A racing quadcopter needs a roof over its electronics that also carries a battery and an action camera, 250 g together, or 25 N in a hard landing. It sits on eight M3 standoffs at x ±16.5, y -71.5, -32.5, 27 and 66.5 mm from the centre, nose toward -y. A camera mount 23.6 mm wide rises through it on the centreline, between the front standoffs and back to y -60.4. At (-8, 47) an antenna socket of 6.35 mm thread comes up from below, with a flat 2.7 mm from its axis on the tail side, and it must not turn when the antenna is tightened. Two 3.3 mm battery wires rise near (5, 55). The straps are 20 mm wide and 1.5 mm thick; 300 plates are needed a year, for outdoor use.

The load runs along the two sides, from standoff to standoff, so the middle can be open. I rout the plate from 2 mm phenolic laminate, 42 mm wide. Beside the 23 mm windows and the 3 mm strap slots, 13 mm of width is left. Over the 59.5 mm bay, 25 N gives at most 372 N mm and 43 MPa.

The two middle pairs of slots take the strap; the rear pair straddles the antenna, and the front pair is only 16.5 mm long. The rear window covers only one side, which leaves sheet for the antenna socket and two plain holes. The socket's hole is a D, 6.5 mm across and 6.0 over the flat, so it keys the socket; its corners have 1.3 mm radius for the router. At the front, two round ears 9 mm wide reach the standoffs, and the 24 mm notch between them clears the camera mount by 0.2 mm a side.

The part in build123d (millimetres):

```python
"""Top plate."""

from math import hypot
from build123d import *

TOP_T = 2
BODY_W = 42
M3_CLEAR = 3.2
POST_X = 16.5
POST_ROWS = (-71.5, -32.5, 27, 66.5)
EAR_W, NOTCH_Y, TAIL_Y, TAIL_SAG, TAIL_R = 9, -60, 74.5, 3, 6
WINDOW_W, WINDOW_R, STRAP_SLOT = 23, 2.5, 3
WINDOWS = ((-53.5, -37), (-28, -5), (-0.5, 22.5), (31.5, 62))
LEAD_WINDOW_X = -1
SMA_X, SMA_Y, SMA_PITCH, SMA_HOLE = -8, 47, 10.5, 6.5
SMA_HOLE_FLAT, ROUTER_R = 6, 1.3  # the middle one is the D hole of an SMA bulkhead socket
POSTS = [(side * POST_X, y) for y in POST_ROWS for side in (1, -1)]
SMA_HOLES = [(SMA_X, SMA_Y + k * SMA_PITCH) for k in (-1, 0, 1)]


def nearest(vertices, x, y):
    return min(vertices, key=lambda v: hypot(v.X - x, v.Y - y))


half = BODY_W / 2
with BuildPart() as plate:
    with BuildSketch() as plan:
        with BuildLine():
            tail = ThreePointArc((half, TAIL_Y - TAIL_SAG), (0, TAIL_Y), (-half, TAIL_Y - TAIL_SAG))
            Polyline(tail @ 1, (-half, POST_ROWS[0]), (EAR_W - half, POST_ROWS[0]), (EAR_W - half, NOTCH_Y),
                     (half - EAR_W, NOTCH_Y), (half - EAR_W, POST_ROWS[0]), (half, POST_ROWS[0]), tail @ 0)
        make_face()
        with Locations(*POSTS[:2]):
            Circle(EAR_W / 2)
        fillet([nearest(plan.vertices(), side * half, TAIL_Y) for side in (1, -1)], TAIL_R)
        fillet([nearest(plan.vertices(), side * (half - EAR_W), NOTCH_Y) for side in (1, -1)], WINDOW_R)
        for front, rear in WINDOWS:
            right = LEAD_WINDOW_X if front > POST_ROWS[2] else -WINDOW_W / 2
            with Locations(((right + WINDOW_W / 2) / 2, (front + rear) / 2)):
                RectangleRounded(WINDOW_W / 2 - right, rear - front, WINDOW_R, mode=Mode.SUBTRACT)
            with Locations(*[(side * POST_X, (front + rear) / 2) for side in (1, -1)]):
                SlotOverall(rear - front, STRAP_SLOT, rotation=90, mode=Mode.SUBTRACT)
    extrude(amount=TOP_T)
    with Locations(*POSTS):
        Hole(M3_CLEAR / 2)
    with Locations(*SMA_HOLES[::2]):
        Hole(SMA_HOLE / 2)
    with BuildSketch(Plane.XY.shift_origin((SMA_X, SMA_Y, 0))) as keyed:
        Circle(SMA_HOLE / 2)
        with Locations((0, SMA_HOLE_FLAT - SMA_HOLE / 2)):
            Rectangle(SMA_HOLE, SMA_HOLE, align=(Align.CENTER, Align.MIN), mode=Mode.SUBTRACT)
        fillet(keyed.vertices().group_by(Axis.Y)[-1], ROUTER_R)
    extrude(amount=TOP_T, mode=Mode.SUBTRACT)

result = plate.part
```
